We need the square enclosure that slides over a metal part, catches it when it is released and carries it off: up to 1 kg, 60 mm across and 80 mm long, 20 enclosures a year, in a dry workshop. With its axis and rear end as datum, an end plug 86.7 mm square with 3 mm corners fills the first 8 mm and has M2 threads in both sides, 3 mm from the end at heights of −31, 0 and +31 mm; when closed, the open mouth must reach the part's seat plane at 220 mm, and a cable on the cylinder below lies 48.7 mm under the axis. A jam can load it along the axis with the cylinder's full force, 141 N when closing and up to 188 N when opening.

Extruded square tube already has the shape, so I saw it from 90 x 90 x 2 mm 6063-T6 and trim it to 220 mm. Half of 90 mm leaves 3.7 mm above the cable, and the 86 mm inside leaves 13 mm round a 60 mm part.

The inside of such tube can be off by 0.8 mm, too much to hold a plug square. I mill a seat 86.8 mm square and 8.5 mm deep into the rear end, which gives the plug 0.05 mm a side. The wall there is still 1.6 mm thick.

The side screws must not stand out. An M2 countersink is 1.2 mm deep and leaves 0.4 mm of wall under it. That is thin, but six screws share the 188 N, or 31 N each, and the weight of tube and part adds only about 18 N to the outer ones. Those 49 N on 2 x 0.4 mm of wall make 61 N/mm², well under the 170 N/mm² or so at which 6063-T6 yields. The tube is deburred and anodised.

The part in FreeCAD (millimetres):

```python
"""Tube."""

import math
import FreeCAD as App
import Part
from FreeCAD import Vector

CLEARANCE = {2: 2.2, 3: 3.4, 4: 4.5, 5: 5.5, 6: 6.6, 8: 9}  # ISO 273
COUNTERSINK = {2: 4.6, 4: 9.2, 8: 18}  # for ISO 10642
TUBE = 90
TUBE_WALL = 2
TUBE_L = 220
TUBE_R = 0.5
TUBE_SCREW_X = 3
TUBE_SCREW_Z = [-31, 0, 31]
TUBE_SEAT, TUBE_SEAT_L, TUBE_SEAT_R = 86.8, 8.5, 3  # milled, as the inside of EN 12020-2 tube strays by 0.8


def square_bar(size, length, r=0):
    """A square bar along x from the origin, its long edges rounded by r."""
    bar = Part.makeBox(length, size, size, Vector(0, -size / 2, -size / 2))
    if r:
        bar = bar.makeFillet(r, [e for e in bar.Edges if abs(e.CenterOfMass.x - length / 2) < 1e-6
                                 and e.BoundBox.XLength > length / 2])
    return bar


def drilled(shape, points, way, d, depth):
    return shape.cut([Part.makeCylinder(d / 2, depth, p - way * depth, way) for p in points])


def countersunk(shape, points, way, size, depth):
    shape = drilled(shape, points, way, CLEARANCE[size], depth)
    return coned(shape, points, way, CLEARANCE[size], (COUNTERSINK[size] - CLEARANCE[size]) / 2)


def coned(shape, points, way, d, depth, angle=45):
    top = d / 2 + depth * math.tan(math.radians(angle))
    return shape.cut([Part.makeCone(d / 2, top, depth, p - way * depth, way) for p in points])


tube = square_bar(TUBE, TUBE_L, TUBE_R)
tube = tube.cut(square_bar(TUBE - 2 * TUBE_WALL, TUBE_L))
tube = tube.cut(square_bar(TUBE_SEAT, TUBE_SEAT_L, TUBE_SEAT_R))
for side in (-1, 1):
    points = [Vector(TUBE_SCREW_X, side * TUBE / 2, z) for z in TUBE_SCREW_Z]
    tube = countersunk(tube, points, Vector(0, side, 0), 2, TUBE_WALL)

result = tube
Part.show(result)
```
